- Frames the controls on top of a robotic mower and carries two lids over them.
- Datum: its seat on the top cover, above the blade axis; x to the tail; mm.
- Roof opening: y ±37 from x -37 to 52, then y ±61 to x 211. Four 2.9 mm screws hold the frame at (22, ±43) and (100, ±65.5).
- The controls belong to the chassis, and the frame moves against them by 7.5 lengthwise and 8 sideways. They are a 42 mm knob at (0, 0), a display with keys and a switch (x 68 to 144, y -34 to 57) and a stop button's surround (x 166.5 to 199.5, y ±31.5). The display, keys and switch lie at least 19 below the seat; the surround's wider foot ends 14.4 below it.
- Lids turn on 3 x 20 pins, grooved over half their length, at x -43 and 46.5, 6.1 above the seat. Their knuckles are 56 long. They must stay open by themselves, and shut by 6 x 2 magnets at (8, 45) and (144, 63.6).
- Sun and rain.

Sun and rain lead to ASA, and the hinges, wells and magnet seats in one piece lead to moulding.

A plate 2.6 mm thick lies on the cover. Three wells reach 10.9 mm below it, with walls of about 2.4 mm, and hide the gap under the roof. The float sets the size of two of them; the display and keys lie lower, so the third can pass over their edges. The knob's well is 67 mm across, 12.5 mm clear all round, which also covers a slanting push of 11 mm. The stop button's well leaves at least 8.5 mm.

Each lid hangs between two lugs, 9.7 mm wide. Their bores are 2.96 mm. A grip of 0.04 mm alone could be lost in moulding or in the sun, so the grooved half of each pin sits in the lug and holds there, and the lid turns on the plain ends. A low block behind each hinge stops the lid past upright, so it stays open.

Small bosses take the magnets. Their seats are 6.2 mm wide, so the magnets are glued in, or those in the lids would pull them out. A shallow pocket underneath clears the stub that the cover's mould leaves.

The model, in FreeCAD:

```python
"""Console frame. z is the height over the lawn; the seat on the cover, the brief's datum, lies at z = 230.4 (TOP_Z)."""

import math
import FreeCAD as App
import Part
from FreeCAD import Vector

SIDES = (1, -1)
DRAFT = 1
GATE_POCKET = (11, 0.8)
SMALL_CORNER_R = 1.2
CLEAR = {2.9: 3.3, 3: 3.4, 3.5: 3.9, 3.9: 4.4, 4: 4.5, 6: 6.6}
STOP_Z = 240
ROOF_Z = 227
COVER_OUT = -3.4
TOP_Z = ROOF_Z - COVER_OUT
SPRUE = (-45, 0)
FRAME_HALF, FRAME_Z, FRAME_LOW = [(-53, 52, 14), (46, 73, 60), (216, 73, 14)], 233, 219.5
FRAME_SCREWS = [(x, s * y) for x, y in ((22, 43), (100, 65.5)) for s in SIDES]
HINGE_Z = 236.5
KNUCKLE_L = 56
PIN_D = 3
HINGE_LUG = 10
CATCH_MAGNET = (6, 2)
CATCH_Z = 233.6
CATCHES = [(8, 45), (144, 63.6)]  # of the height lid, of the panel lid
HEIGHT_HINGE_X, PANEL_HINGE_X = -43, 46.5
KNOB_WELL_D, PANEL_WELL, STOP_WELL = 67, (56, 147, 58), (156, 208, 56)


def slope(degrees):
    return math.tan(math.radians(degrees))


def whole(half):
    """Both halves of an outline that is symmetric about y = 0."""
    return [*half, *((x, -y, r) for x, y, r in reversed(half) if y)]


def rect(x0, x1, y0, y1, r=0):
    return [(x0, y0, r), (x1, y0, r), (x1, y1, r), (x0, y1, r)]


def pad(x, y, length, width, r=0):
    return rect(x - length / 2, x + length / 2, y - width / 2, y + width / 2, r)


def outline(corners, z=0, grow=0):
    """A closed wire through corners (x, y) or (x, y, radius), moved outward by grow."""
    if sum(a[0] * b[1] - a[1] * b[0] for a, b in zip(corners, [*corners[1:], corners[0]])) < 0:
        corners = corners[::-1]
    points, up, bends = [Vector(c[0], c[1], z) for c in corners], Vector(0, 0, 1), []
    for k, corner in enumerate(corners):
        come = (points[k] - points[k - 1]).normalize()
        go = (points[(k + 1) % len(points)] - points[k]).normalize()
        turn = math.atan2(come.cross(go).z, come.dot(go))
        out = (come + go).normalize().cross(up)
        tip = points[k] + out * (grow / math.cos(turn / 2))
        r = max(corner[2] + math.copysign(1, turn) * grow, 0.2) if corner[2:] and corner[2] else 0
        run = r * abs(math.tan(turn / 2))
        if r:
            middle = tip - out * math.copysign(r / math.cos(turn / 2) - r, turn)
            bends.append((tip - come * run, middle, tip + go * run))
        else:
            bends.append((tip,))
    edges = []
    for bend, following in zip(bends, [*bends[1:], bends[0]]):
        if len(bend) == 3:
            edges.append(Part.Arc(*bend).toShape())
        if (following[0] - bend[-1]).Length > 1e-6:
            edges.append(Part.LineSegment(bend[-1], following[0]).toShape())
    return Part.Wire(edges)


def prism(corners, z0, z1, grow=0, draft=DRAFT):
    """An outline drawn from z0 to z1, narrowing by the draft."""
    end = outline(corners, z1, grow - abs(z1 - z0) * slope(draft))
    return Part.makeLoft([outline(corners, z0, grow), end], True, True)


def peg(spot, d, z0, z1, draft=DRAFT):
    """A round boss or hole, d across at z0, narrowing toward z1."""
    high = abs(z1 - z0)
    return Part.makeCone(d / 2, d / 2 - high * slope(draft), high, Vector(spot[0], spot[1], z0), Vector(0, 0, z1 - z0))


def bore(spot, d, z0, z1):
    return Part.makeCylinder(d / 2, abs(z1 - z0), Vector(spot[0], spot[1], z0), Vector(0, 0, z1 - z0))


def across_y(corners, y0, y1):
    """A side view (x, z) drawn from y0 to y1."""
    solid = Part.Face(outline(corners, -y0)).extrude(Vector(0, 0, y0 - y1))
    return solid.rotated(Vector(0, 0, 0), Vector(1, 0, 0), 90)


def roots(shape, z):
    """The inside corners in which the walls rise from the level face at z."""
    floors = [f for f in shape.Faces if abs(f.CenterOfMass.z - z) < 1e-3]
    return [e for f in floors for w in f.Wires if not w.isSame(f.OuterWire) for e in w.Edges]


def gate_pocket(z):
    """In an underside at z, over the sprue's vestige on the piece below."""
    return peg(SPRUE, GATE_POCKET[0], z - 0.1, z + GATE_POCKET[1], draft=30)


def frame_wells():
    """The openings for the knob, the panel and the stop button."""
    return [pad(0, 0, KNOB_WELL_D, KNOB_WELL_D, KNOB_WELL_D / 2 - 0.5), *(rect(x0, x1, -y, y, 6) for x0, x1, y in (PANEL_WELL, STOP_WELL))]


def along_y(x, z, d, y0, y1):
    return Part.makeCylinder(d / 2, y1 - y0, Vector(x, y0, z), Vector(0, 1, 0))


lug_y = KNUCKLE_L / 2 + 0.3
frame = prism(whole(FRAME_HALF), TOP_Z, FRAME_Z, draft=15)
frame = frame.fuse([prism(well, TOP_Z, FRAME_LOW, 2.6) for well in frame_wells()]).removeSplitter()
frame = frame.makeFillet(SMALL_CORNER_R, roots(frame, TOP_Z))
frame = frame.cut([prism(well, FRAME_LOW, FRAME_Z + 1, draft=-1) for well in frame_wells()])
for x in (HEIGHT_HINGE_X, PANEL_HINGE_X):
    lug = [(x - 3.7, FRAME_Z - 1), (x + 3.7, FRAME_Z - 1), (x + 3.45, STOP_Z, 3.3), (x - 3.45, STOP_Z, 3.3)]
    rest = [(x - 8.6, FRAME_Z - 1), (x - 2, FRAME_Z - 1), (x - 2, FRAME_Z), (x - 3.87, FRAME_Z, SMALL_CORNER_R), (x - 4, STOP_Z), (x - 6, STOP_Z)]
    frame = frame.fuse([across_y(lug, s * lug_y, s * (KNUCKLE_L / 2 + HINGE_LUG)) for s in SIDES])
    frame = frame.fuse(across_y(rest, 1 - KNUCKLE_L / 2, KNUCKLE_L / 2 - 1)).removeSplitter()  # the open lid leans on this
    frame = frame.cut(along_y(x, HINGE_Z, PIN_D - 0.04, -KNUCKLE_L, KNUCKLE_L))
frame = frame.fuse([peg(spot, CATCH_MAGNET[0] + 2.6, FRAME_Z - 1, CATCH_Z) for spot in CATCHES]).removeSplitter()
frame = frame.cut([bore(spot, CATCH_MAGNET[0] + 0.2, CATCH_Z, CATCH_Z - CATCH_MAGNET[1]) for spot in CATCHES])
frame = frame.cut([*(bore(spot, CLEAR[2.9], TOP_Z, FRAME_Z) for spot in FRAME_SCREWS), gate_pocket(TOP_Z)])

result = frame.removeSplitter()
Part.show(result)
```
